A patient's foot rest is tilted by shifting the lower end of its link up or down a 6.4 mm wide slot. This part is the pin on which that link turns. A hand knob with an M6 stud draws it against the bracket's face, with a nut behind the slot and a 12 mm washer under the knob. The link's plain bush has an 8 mm bore, is 7.5 mm long and carries a 15 mm flange on the slot's side; it must still turn freely when the knob is tight. The link pulls with up to 250 N, also along the slot, and the setting must not slip. We need 200 a year.

Clamping and turning have to be kept apart, so the knob's force passes through a sleeve that is longer than the bush. It stands 7.9 mm beyond its flange, against 7.5 mm of bush, and that leaves 0.4 mm of end play however hard the knob is tightened.

Holding 250 N by friction at 0.15 on two faces, the flange and the nut, takes about 830 N of clamping. A hand knob on M6 gives that with about 1 N m. The sleeve's ring, Ø7.96 outside and 6.2 mm inside, then sees 830 / 19.6 mm² = 42 MPa.

The flange is Ø16 × 1 mm: it bridges the slot and gives the bush's 15 mm flange a full face to run on. Stainless 303 turns cleanly and needs no coating under the bush. The piece is turned and drilled from bar, and the flange is faced in a second chucking. If the knob is left slack, the setting will creep.

The part in build123d (millimetres):

```python
"""Tilt sleeve. The knob clamps it to the bracket, and the link turns on it"""

from build123d import *

PIN_D = 8
PIN_PLAY = 0.04
LONG_BUSH = 7.5
END_PLAY = 0.2
SLEEVE_FLANGE, SLEEVE_FLANGE_T = 16, 1
SLEEVE_L = SLEEVE_FLANGE_T + LONG_BUSH + 2 * END_PLAY

r = (PIN_D - PIN_PLAY) / 2
with BuildPart() as sleeve:
    with BuildSketch(Plane.XZ):
        Polygon((3.1, 0), (SLEEVE_FLANGE / 2, 0), (SLEEVE_FLANGE / 2, SLEEVE_FLANGE_T), (r, SLEEVE_FLANGE_T), (r, SLEEVE_L - 0.3), (r - 0.3, SLEEVE_L), (3.1, SLEEVE_L), align=None)
    revolve(axis=Axis.Z)

result = sleeve.part
```
